- Main frame of an optical reader that travels beside upright wafers. Datum: an underside corner; x away from the wafers, y along the rods, z up.
- Rods, 12 mm, on 7 mm webs from above: x 15 and 115, z 37. Open bushes, 22 x 32 mm: middles at y 95 (first rod), 53 and 175 (second).
- Camera swivel at (70, 131): 53.8 mm journal; a 77 mm ring and a boss clamp 15 mm between them. A 4 mm pin at radius 32 swings from 241.5° to 251.5°.
- M4 screws: drive bracket (36, 48), (56, 48); lamp arm (27, 41), (50, 41), with 8 mm key; thrust plate on y 13.5, at x 15.5 and 25.5, z 8.2, pulling about 1,160 N together in a knock.
- Covered junction board, 62 x 20 mm, below (51, 68); ribbon clamp above, at z 35.
- At most 0.7 kg; 15 to 35 °C; isopropanol; 60 a year.

Three bushes locate this part, which carries everything else. I mill it from stress-relieved cast nylon plate. Its roughly 0.4 litre weighs 0.4 x 1.15 = 0.46 kg; aluminium would make it 1.1 kg, over the limit.

Each bush seat is a 22 mm bore, 32 mm deep, open at one end for the reamer and closed by a shoulder. Nylon grows with moisture, so the blank is conditioned to room air before reaming. A 13 mm channel above each rod leaves 3 mm on either side of the web.

The swivel turns in a 54 mm bore through a 15 mm plate, with 0.1 mm round the journal. A curved groove, 4.6 mm wide, stops the pin at both ends of the swing. 

The thrust plate's holes are 17.5 mm deep, because nylon needs long threads. Board and leads lie in pockets milled from below, and a slot takes the ribbons up to the clamp's pad.

The part in build123d (millimetres):

```python
"""Carriage."""

from math import degrees, radians, tan
from build123d import *

WIDTH, LENGTH, PLATE, SHELF, DECK, PAD, TOP = 130, 196, 15, 12.5, 26, 35, 50
CORNER_R, BELLY_R, EDGE_R, INSIDE_R, LIP_R = 50, 10, 5, 4.2, 3
NOSE_X, STEP_Y, SLIT_X, SLIT, SLIT_END, FRONT_Y, SHELF_END, DECK_END = 62, 31, 85, 4.5, 52, 32, 55.5, 86
PAD_X, CLAMP_Y = (62, 93.5), (57, 84)
BLOCK, RETAINER, ROD_X, ROD_Z, ROD_SLOT = 30, 5, (15, 115), 37, 13
ROD = 12
BUSH_D = 22
BUSH_L = 32
BLOCKS = [(ROD_X[1], FRONT_Y + RETAINER, 58), (ROD_X[1], LENGTH - RETAINER, -44), (ROD_X[0], 111, -37)]  # rod, retainer face, length
RETAINER_SCREWS = [(-8, -15.5), (8, -15.5)]
DRIVE_HOLES = [(36, 48), (56, 48)]  # M4, for the bracket of the sorter's drive
BOARD_AT = (51, 68)
BOARD_SIZE = (62, 20)
BOARD_SCREWS = [(-27, 0), (27, 0)]
BOARD_SEAT, BOARD_ROOM, POCKET_R, CHANNEL = 15, 19, 3.2, 6
CHANNEL_DEPTH, LAMP_CHANNEL = 5.8, [(14, 38.5), (14, 50)]
CLIP_BAY = [(11, 46.5), (32, 46.5), (32, 70), (11, 70)]  # for the leads of lamp and fork
SWIVEL_BAY = [(74, 64), (88, 64), (97, 70), (97, 77), (107, 94), (110, 108), (106.5, 138), (99.5, 138), (99.5, 118), (90, 86), (85, 78.5), (74, 78.5)]  # the camera's leads bow in it
BAY_CLIPS = {(14.5, 63): -90, (27, 54): 90, (90.5, 70.5): 50}
RIBBON_SLOT, RIBBON_SLOT_AT = (9, 20), (70, 68.5)  # lets the plugs through
COVER_SCREWS = [(14, 80), (45, 53), (64, 38), (94, 62)]
SWIVEL, AIM = (70, 131), 43
SWING = (-6.5, 3.5)  # about the middle of the camera's free view between lamp and guard
JOURNAL = 54
RING_R = 38.5
STOP_R = 32
STOP_ANGLE = 205
STOP_D = 4
STOP_OUT = 4
STOP_GROOVE = 4.6
OPTIC_Z = -33.5
CHEEK_T = 9
JACK_GAP = 0.5
CHEEK_TOP = 15.7
CHEEK_END = 40
CHEEK_CORNER = 3.5
CHEEK_SCREWS = [(8, 8.2), (33, 8.2)]
THRUST_T = 4
THRUST_SCREWS = [(15.5, 8.2), (25.5, 8.2)]
REBATE = CHEEK_T + JACK_GAP + THRUST_T
GUARD_HALF = 36.7
CAP_ROOM = 3
FORK_BORE = (4, 47)
FORK_LEADS = [(0.7, OPTIC_Z + GUARD_HALF + CAP_ROOM / 2), (3.2, 7.2), (3.2, 10.2), (5.7, 12.7), (12, 12.7), (20, 3.7)]  # (x, z) along the leads' way; only the last point is bored in this part
BEAM_SCREWS = [(27, 41), (50, 41)]
KEY_W = 8
KEYWAY = 2.3
FOOT_SCREWS = [(82, 63), (82, 78)]
CLEAR = {2: 2.4, 2.5: 2.9, 3: 3.4, 4: 4.5, 6: 6.6}
UP = (Align.CENTER, Align.CENTER, Align.MIN)
CUT = Mode.SUBTRACT


def shape(*corners):
    """A face from corners (x, y) or (x, y, radius)."""
    with BuildSketch(mode=Mode.PRIVATE) as face:
        Polygon(*[c[:2] for c in corners], align=None)
        for x, y, radius in (c for c in corners if len(c) == 3):
            fillet(face.vertices().sort_by_distance((x, y, 0))[0], radius)
    return face.sketch


def panel(x0, x1, y0, y1, radius=0):
    return shape(*[(x, y, radius) if radius else (x, y) for x, y in ((x0, y0), (x1, y0), (x1, y1), (x0, y1))])


def groove(points, width):
    with BuildSketch(mode=Mode.PRIVATE) as face:
        for a, b in zip(points, points[1:]):
            SlotCenterPoint((Vector(a) + Vector(b)) / 2, b, width)
    return face.sketch


def prism(face, start, end, plane=Plane.XY, rounded=0, ends=(-1,)):
    """A face drawn on a plane and extruded between two offsets; the edges of the named ends may be rounded."""
    with BuildPart(mode=Mode.PRIVATE) as solid:
        with BuildSketch(plane.offset(start)):
            add(face)
        extrude(amount=end - start)
        if rounded:
            fillet([e for end in ends for e in solid.faces().sort_by(Axis((0, 0, 0), plane.z_dir))[end].edges()], rounded)
    return solid.part


def holes(places, way, d, depth, sink=0, pointed=False):
    """Cuts holes from the places along a direction, countersunk at 90 degrees to the diameter sink; a pointed one ends in the drill's cone."""
    with Locations(*[Plane(place, z_dir=way) for place in places]):
        Cylinder(d / 2, depth, align=UP, mode=CUT)
        if sink:
            Cone(sink / 2, d / 2, (sink - d) / 2, align=UP, mode=CUT)
        if pointed:
            with Locations((0, 0, depth)):
                Cone(d / 2, 0, 0.3 * d, align=UP, mode=CUT)


def on_z(points, z):
    return [(x, y, z) for x, y in points]


def on_y(points, y):
    return [(x, y, z) for x, z in points]


Y = Vector(0, 1, 0)
Z = Vector(0, 0, 1)
FRONT = Plane.XZ  # offsets run toward -y
TURNED = Location((*SWIVEL, 0), (0, 0, AIM))
BOARD_HOLES = [(BOARD_AT[0] + x, BOARD_AT[1] + y) for x, y in BOARD_SCREWS]


def retainer_screws(x, y):
    return [(x + across, y, ROD_Z + up) for across, up in RETAINER_SCREWS]


def carriage_outline():
    return shape((0, 0, LIP_R), (NOSE_X, 0), (NOSE_X, STEP_Y, INSIDE_R), (SLIT_X, STEP_Y), (SLIT_X, SLIT_END, SLIT / 2 - 0.1), (SLIT_X + SLIT, SLIT_END, SLIT / 2 - 0.1),
                 (SLIT_X + SLIT, FRONT_Y), (WIDTH, FRONT_Y), (WIDTH, LENGTH), (0, LENGTH, CORNER_R))


def belly_outline():
    """The line that the underside's rounding follows; it runs out behind the large corner."""
    start = LENGTH - CORNER_R + CORNER_R * tan(radians(30))
    return shape((0, -2 * BELLY_R), (WIDTH, -2 * BELLY_R), (WIDTH, start + WIDTH * tan(radians(30))), (0, start, CORNER_R))


def bay(corners):
    return shape(*[(*corner, POCKET_R) for corner in corners])


inner, single_end = WIDTH - BLOCK, BLOCKS[2][1] + BLOCKS[2][2]
with BuildPart() as carriage:
    add(prism(carriage_outline(), 0, DECK))
    fillet([e for e in carriage.edges().group_by(Axis.Z)[-1] if NOSE_X <= e.center().X < SLIT_X and e.center().Y <= STEP_Y], EDGE_R)
    add(prism(belly_outline(), 0, DECK, rounded=BELLY_R, ends=(0,)), mode=Mode.INTERSECT)
    add(prism(panel(0, BLOCK, DECK_END, LENGTH) + panel(inner, WIDTH, 0, LENGTH) + panel(BLOCK, inner, DECK_END, 2 * LENGTH, INSIDE_R), PLATE, DECK), mode=CUT)
    add(prism(panel(SLIT_X, inner, 0, SHELF_END, INSIDE_R), SHELF, DECK), mode=CUT)
    add(prism(panel(*PAD_X, *CLAMP_Y, LIP_R), DECK, PAD))
    for x, face, length in BLOCKS:
        with BuildPart() as block:
            with Locations((x, face + length / 2, PLATE)):
                Box(BLOCK, abs(length), TOP - PLATE, align=UP)
            fillet(block.edges().group_by(Axis.Z)[-1].sort_by_distance((x, face, TOP))[1:], EDGE_R)
    with BuildSketch(Plane.YZ):  # cove in front of the single block
        add(panel(single_end - EDGE_R, single_end, DECK, DECK + EDGE_R))
        with Locations((single_end - EDGE_R, DECK + EDGE_R)):
            Circle(EDGE_R, mode=CUT)
    extrude(amount=BLOCK)
    for x, face, length in BLOCKS:  # rod channel with rounded lips, bush seat, retainer screws
        way, half = Y * (length / abs(length)), ROD_SLOT / 2
        channel = shape((x - half, ROD_Z - half, ROD / 2), (x + half, ROD_Z - half, ROD / 2), (x + half, TOP, LIP_R), (x + BLOCK / 2, TOP),
                        (x + BLOCK / 2, TOP + 1), (x - BLOCK / 2, TOP + 1), (x - BLOCK / 2, TOP), (x - half, TOP, LIP_R))
        add(prism(channel, -face, -face - length - way.Y * EDGE_R, FRONT), mode=CUT)
        holes([(x, face, ROD_Z)], way, BUSH_D, BUSH_L)
        holes(retainer_screws(x, face), way, 4, 13)
    holes(on_z(DRIVE_HOLES, DECK), -Z, 4, 10)
    holes([(*SWIVEL, 0)], Z, JOURNAL, PLATE)
    holes([(*SWIVEL, PLATE)], Z, 2 * RING_R + 3, TOP)
    with BuildSketch(TURNED):  # stop groove
        play = degrees((STOP_GROOVE - STOP_D) / 2 / STOP_R)
        SlotArc(Edge.make_circle(STOP_R, start_angle=STOP_ANGLE + SWING[0] + play, end_angle=STOP_ANGLE + SWING[1] - play), STOP_GROOVE)
    extrude(amount=STOP_OUT + 1, mode=CUT)
    add(prism(shape((-5, -5), (CHEEK_END + 0.5, -5), (CHEEK_END + 0.5, CHEEK_TOP + 0.5, CHEEK_CORNER), (-5, CHEEK_TOP + 0.5)), -REBATE, 0, FRONT), mode=CUT)
    holes(on_y(CHEEK_SCREWS, REBATE), Y, CLEAR[4], 8)
    holes(on_y(THRUST_SCREWS, REBATE), Y, 4, 17.5)
    holes(on_y(FORK_LEADS[-1:], REBATE), Y, FORK_BORE[0], FORK_BORE[1] - REBATE)
    with BuildSketch():  # board pocket and wire channels
        with Locations(BOARD_AT):
            RectangleRounded(BOARD_SIZE[0] + 1, BOARD_SIZE[1] + 1, POCKET_R)
    extrude(amount=BOARD_SEAT, mode=CUT)
    with BuildSketch():
        with Locations(BOARD_AT):
            RectangleRounded(BOARD_SIZE[0] - 15, BOARD_SIZE[1] + 1, POCKET_R)
    extrude(amount=BOARD_ROOM, mode=CUT)
    for way in groove(LAMP_CHANNEL, CHANNEL), bay(CLIP_BAY), bay(SWIVEL_BAY):
        add(prism(way, 0, CHANNEL_DEPTH), mode=CUT)
    holes(on_z(BAY_CLIPS, CHANNEL_DEPTH), Z, 3, 6)
    with BuildSketch(Plane.XY.offset(PAD)):
        with Locations(RIBBON_SLOT_AT):
            RectangleRounded(*RIBBON_SLOT, POCKET_R)
    extrude(amount=BOARD_ROOM - 0.5 - PAD, mode=CUT)
    add(prism(groove(BEAM_SCREWS, KEY_W), 0, KEYWAY), mode=CUT)
    holes(on_z(BOARD_HOLES, BOARD_SEAT), Z, 3, 8)
    holes(on_z(COVER_SCREWS, 0), Z, 3, 8.5)
    holes(on_z(BEAM_SCREWS, KEYWAY), Z, 4, 15)
    holes(on_z(FOOT_SCREWS, PAD), -Z, 3, 8)

result = carriage.part
```
